A robot gripper carries three wire spools in a row under a long plate. Two upright frames, one on each side, join that plate to the head under the robot's flange. Please design the frame.

Take the flange face and its middle as datum.
- Head: four M8 threads in its side, 10 mm down, at 35 and 70 mm each side.
- Plate: top face 157 mm down; 6.6 mm holes at 35 and 190 mm each side, 6 mm outside the head's side face, screwed from below.
- Diagonal braces: M6 screws at 85 mm out and 55 down, and at 288 out and 128 down, on both sides.
- A cable mast sits on the top edge, on two M6 screws 28 mm apart.
- Valves stand on the plate just outside one frame. Their six 4 mm air hoses run inward through the column, 89 and 109 mm down and within 36 mm of the middle; the fittings are 10 mm across.

The outer stations, 360 mm from the middle, weigh 21 kg each with a spool; double that for acceleration. Weight on the wrist is precious. 600 a year.

Everything fastens in one plane or into an edge, so the frame can be a flat plate: 6061-T6, 12 mm thick, laser-cut, then drilled, tapped and painted. Twelve millimetres leaves 3 mm of metal on each side of an M6 thread in the edge.

The shape is an upside-down T. The column is 200 wide at the head, and the spine is 600 long and 41 high along the plate, which carries the outer brace screws at 288. A 6 mm radius eases the inner corner, and a window of 100 × 61 takes weight out of the column and lets the valves' air hoses through.

Two frames share an outer station, so each takes 21 × 9.81 × 2 / 2 = 206 N. At the column's edge, 260 mm inboard, the spine alone sees 53,600 / (12 × 41² / 6) = 16 MPa, before the brace helps. The head's four holes are 9 mm clearance; the feet, brace and mast holes are tapped M6.

The part in CadQuery (millimetres):

```python
"""Gripper frame, drawn lying flat: y points up from the flange face at y = 0, x = 0 is the middle, and z points outward from the head's side face at z = 0."""

import cadquery as cq

PITCH = {6: 1}

COLUMN_HALF, HEAD_T, FRAME_T, SPINE_HALF, SPINE_Z = 100, 20, 12, 300, -116
PLATE_Z = -157
HEAD_SCREWS, FRAME_FEET = [(x, -HEAD_T / 2) for x in (-70, -35, 35, 70)], (-190, -35, 35, 190)
BRACE_ENDS = ((85, -55), (288, -128))


def tapped(d, depth):
    """A cutter for a blind tapped hole that starts at the origin and runs along +y."""
    core = d - PITCH[d]
    end = depth + 3 * PITCH[d]
    return (
        cq.Workplane("XY")
        .polyline([(0, -1), (d / 2, -1), (d / 2, depth), (core / 2, depth), (core / 2, end), (0, end + 0.3 * core)])
        .close()
        .revolve(360, (0, 0, 0), (0, 1, 0))
    )


spine = (
    cq.Workplane("XY", origin=(0, PLATE_Z, 0))
    .box(2 * SPINE_HALF, SPINE_Z - PLATE_Z, FRAME_T, centered=(True, False, False))
    .edges("|Z and >Y")
    .fillet(3)
)
column = (
    cq.Workplane("XY", origin=(0, PLATE_Z, 0))
    .box(2 * COLUMN_HALF, -PLATE_Z, FRAME_T, centered=(True, False, False))
    .edges("|Z and >Y")
    .fillet(3)
)
frame = spine.union(column)
frame = (
    frame.edges("|Z")
    .filter(lambda e: abs(abs(e.Center().x) - COLUMN_HALF) < 0.1 and abs(e.Center().y - SPINE_Z) < 0.1)
    .fillet(6)
)

window = (
    cq.Workplane("XY", origin=(0, -128, 0))
    .box(100, 61, FRAME_T, centered=(True, False, False))
    .edges("|Z")
    .fillet(8)
)
frame = frame.cut(window)

# feet
for x in FRAME_FEET:
    frame = frame.cut(tapped(6, 17).translate((x, PLATE_Z, FRAME_T / 2)))

# top
for x in (-14, 14):
    frame = frame.cut(tapped(6, 14).rotate((0, 0, 0), (0, 0, 1), 180).translate((x, 0, FRAME_T / 2)))

# head
frame = frame.cut(cq.Workplane("XY").pushPoints(HEAD_SCREWS).circle(9 / 2).extrude(FRAME_T))

# braces
brace_holes = [(s * x, y) for x, y in BRACE_ENDS for s in (-1, 1)]
frame = frame.cut(cq.Workplane("XY").pushPoints(brace_holes).circle(6 / 2).extrude(FRAME_T))

result = frame
```
